Red LED digits on an instrument panel wash out in a bright room, and each of the two groups needs a pane in front of it that darkens everything but the light of the segments; 4,000 panes a year. The pane lies in a rebate 56.5 x 20.5 mm and 2.5 mm deep with 3 mm corner radii, round a 53 x 14 mm opening, and the digits' faces are 0.5 mm behind the rebate's floor. A thin film with a 54 x 16 mm window covers the rebate's edge and, near one end, flexes up to 0.35 mm below the plate's surface when a key is pressed.

The pane must pass red and absorb the rest, so that unlit segments and their housings disappear. Dark red acrylic does this through its whole thickness, with no coating to scratch. It is a flat outline, and a laser cuts it from sheet without a tool and leaves a clean edge.

I make it 56 x 20 mm, which leaves 0.25 mm all round in the rebate, with the same 3 mm corners. It overlaps the opening by 1.5 mm at the ends and 3 mm above and below, enough for a line of adhesive that the film's border hides.

The thickness is 2 mm. In the 2.5 mm rebate its face is then nominally 0.5 mm below the plate's surface, only 0.15 mm clear of the flexing film. Ordinary sheet can use that up: extruded 2 mm acrylic may measure 2.2 mm, and cast 2.6 mm, which would stand out of the rebate. So the panes must be cut from extruded sheet that gauges no more than 2.0 mm, and the adhesive be no thicker than 0.05 mm. The face is then at least 0.45 mm down, and the film clears it by 0.1 mm.

CAD program (CadQuery, mm):

```python
"""Filter."""

import cadquery as cq

FILTER = (56, 20)
FILTER_T = 2
FILTER_R = 3

result = (
    cq.Workplane("XY")
    .rect(*FILTER)
    .extrude(FILTER_T)
    .edges("|Z")
    .fillet(FILTER_R)
)
```
